A levelling rod in a camera crane ends in a ball 12 mm wide with an 8 mm bore, on a pin between two aluminium ribs. Each rib is 12 mm thick, has a 12 mm hole for this part, and has its inner face 9 mm from the middle of the joint. One part in each rib, 24 a year in all, must support the 8 mm pin and keep the ball centred, with nothing loose to hold in place while the joint is assembled. The pin's load reaches 1.4 kN, shared equally by the two ribs. The ball tilts only slightly, and the joint stays dry and indoors.

Between the ball's face and the rib there are 3 mm to fill on each side. Loose washers would do it, but they would have to be held while the pin goes in. A collar on a pressed bush does the same and stays put.

The body is 12.03 mm across, a light press in the rib, and 12 mm long, so it ends flush outside. The collar is 14 mm across and 2.95 mm long, which leaves the ball 0.05 mm on each side. It also stops the bush at the right depth and supports the pin close to the load.

Each bush carries 700 N. That is 700 / (8 × 15) = 6 MPa on the pin and 5 MPa on the aluminium, so strength does not matter much. Free-cutting steel turns and reams cleanly, and spares the rib's hole from wear when the pin is pulled. The bush is parted off, faced to length and blackened.

The part in build123d (millimetres):

```python
"""Eye bush. Pressed into a rib from inside, z = 0; its collar keeps the rod end in the middle."""

from build123d import *

EYE_PIN = 8
EYE_W = 12
FORK_HALF = 21
RIB_T = 12
RIB_X = FORK_HALF - RIB_T
EYE_BUSH_D = 12
LEAD_IN = 0.5
FIT = 0.03


def section(*corners):
    """Half the section of a round piece, through corners (diameter, z) or (diameter, z, chamfer)."""
    points = []
    for before, (d, z, *broken), after in zip(corners[-1:] + corners[:-1], corners, corners[1:] + corners[:1]):
        here = Vector(d / 2, 0, z)
        ways = [(Vector(c[0] / 2, 0, c[1]) - here).normalized() for c in (before, after)]
        points += [here + way * broken[0] for way in ways] if broken else [here]
    return Face(Wire.make_polygon(points))


def revolved(*corners):
    with BuildPart() as piece:
        revolve(section(*corners), Axis.Z)
    return piece.part


d, collar = EYE_BUSH_D + FIT, RIB_X - EYE_W / 2 - 0.05

result = revolved((EYE_PIN, -RIB_T, 0.3), (d, -RIB_T, 0.3), (d, 0), (d + 2, 0), (d + 2, collar, LEAD_IN), (EYE_PIN, collar, 0.3))
```
